The door of a benchtop oven turns on two pins. This bracket holds the lower one and carries the door's whole weight. Datum: the pin's axis, the cabinet's front face and the door's lower edge.

- The axis stands 52 mm in front of the cabinet. The pin, 10 mm in diameter and tapped M5 through, stands on the bracket 1 mm below the door's edge. Its screw comes from below.
- The cabinet's front is backed by a steel plate with two M6 threads, 27 mm above the door's edge, 4 and 32 mm from the axis toward the door's middle.
- The cabinet's side is 15 mm beyond the axis. The door's front is 62 mm from the cabinet, and 37 mm is free behind the door.
- Load, with someone leaning on the open door: 200 N down and 150 N sideways on the pin.
- In full view; wiped with alcohol.
- 1,000 a year.

The pin stands well in front of the cabinet, so the bracket is a cantilever: an angle with one leg under the door and one bolted to the front, in the free space behind the door.

It is 4 mm thick and 54 mm wide. At the bend, 200 N gives 200 × 50 / (54 × 4² / 6) = 69 MPa. The sideways load works on the full width and adds only about 4 MPa.

The lower leg is 62 mm long and ends flush with the door's front, with its corners rounded R2. The upright leg is 45 mm high. Its 7 mm holes for the M6 bolts let the door be set square to the cabinet.

The pin's hole is drilled after bending, so the bend's tolerance does not shift the door's axis. It is countersunk from below, and the screw's head lies flush.

Stainless 304 is laser cut, bent once and polished. It stands in view and needs no paint that alcohol or knocks could spoil.

The part in FreeCAD (millimetres):

```python
"""Lower hinge. The origin lies on the outer corner of the bend."""

import math

import FreeCAD as App
import Part
from FreeCAD import Vector

CLEARANCE = {2.2: 2.4, 3: 3.4, 4: 4.5, 5: 5.5, 6: 6.6, 10: 11}  # ISO 273
WIDE_CLEARANCE = {3: 4, 3.5: 4.5, 4: 5, 5: 6, 6: 7}  # where a folded piece is set true before its screws are tightened
COLUMN_D = 62
PIVOT_X, PIVOT_Y = 695, -52
HINGE_X, HINGE_W, HINGE_T, HINGE_R = 677, 54, 4, 5
HINGE_LEG, HINGE_BOLT_DROP, HINGE_BOLT_PITCH = 45, 32, 28
HINGE_BOLT = (6, 12)
PIN_SCREW, PIN_SCREW_SINK = (5, 12), 11.2  # ISO 10642
PIN_SCREW_HOLE = CLEARANCE[PIN_SCREW[0]]


def row(middle, pitch, count=2):
    return [middle + pitch * (k - (count - 1) / 2) for k in range(count)]


def angle(leg_y, leg_z, t, r):
    """An L with its outer corner at the origin."""
    bend = r + t  # outside radius, and the distance of the bend's axis from both outer faces
    outer_mid = bend - bend * math.sqrt(0.5)
    inner_mid = bend - r * math.sqrt(0.5)
    a = Vector(0, -leg_y, 0)
    b = Vector(0, -bend, 0)
    c = Vector(0, 0, bend)
    d = Vector(0, 0, leg_z)
    e = Vector(0, -t, leg_z)
    f = Vector(0, -t, bend)
    g = Vector(0, -bend, t)
    h = Vector(0, -leg_y, t)
    edges = [
        Part.LineSegment(a, b).toShape(),
        Part.Arc(b, Vector(0, -outer_mid, outer_mid), c).toShape(),
        Part.LineSegment(c, d).toShape(),
        Part.LineSegment(d, e).toShape(),
        Part.LineSegment(e, f).toShape(),
        Part.Arc(f, Vector(0, -inner_mid, inner_mid), g).toShape(),
        Part.LineSegment(g, h).toShape(),
        Part.LineSegment(h, a).toShape(),
    ]
    return Part.Face(Part.Wire(edges))


section = angle(COLUMN_D, HINGE_LEG, HINGE_T, HINGE_R)
section.translate(Vector(-HINGE_W / 2, 0, 0))
hinge = section.extrude(Vector(HINGE_W, 0, 0))

# the two upright edges at the free end of the lower leg
corners = [
    e for e in hinge.Edges
    if abs(e.CenterOfMass.y + COLUMN_D) < 0.01 and abs(abs(e.CenterOfMass.x) - HINGE_W / 2) < 0.01
]
hinge = hinge.makeFillet(2, corners)

# pin screw, countersunk from below
pin = Vector(PIVOT_X - HINGE_X, PIVOT_Y, 0)
sink_depth = (PIN_SCREW_SINK - PIN_SCREW_HOLE) / 2  # 90 degrees
holes = [
    Part.makeCylinder(PIN_SCREW_HOLE / 2, HINGE_T + 2, pin - Vector(0, 0, 1)),
    Part.makeCone(PIN_SCREW_SINK / 2, PIN_SCREW_HOLE / 2, sink_depth, pin),
]
for x in row(0, HINGE_BOLT_PITCH):
    holes.append(Part.makeCylinder(WIDE_CLEARANCE[HINGE_BOLT[0]] / 2, HINGE_T + 2,
                                   Vector(x, 1, HINGE_BOLT_DROP), Vector(0, -1, 0)))
for hole in holes:
    hinge = hinge.cut(hole)

result = hinge.removeSplitter()
Part.show(result)
```
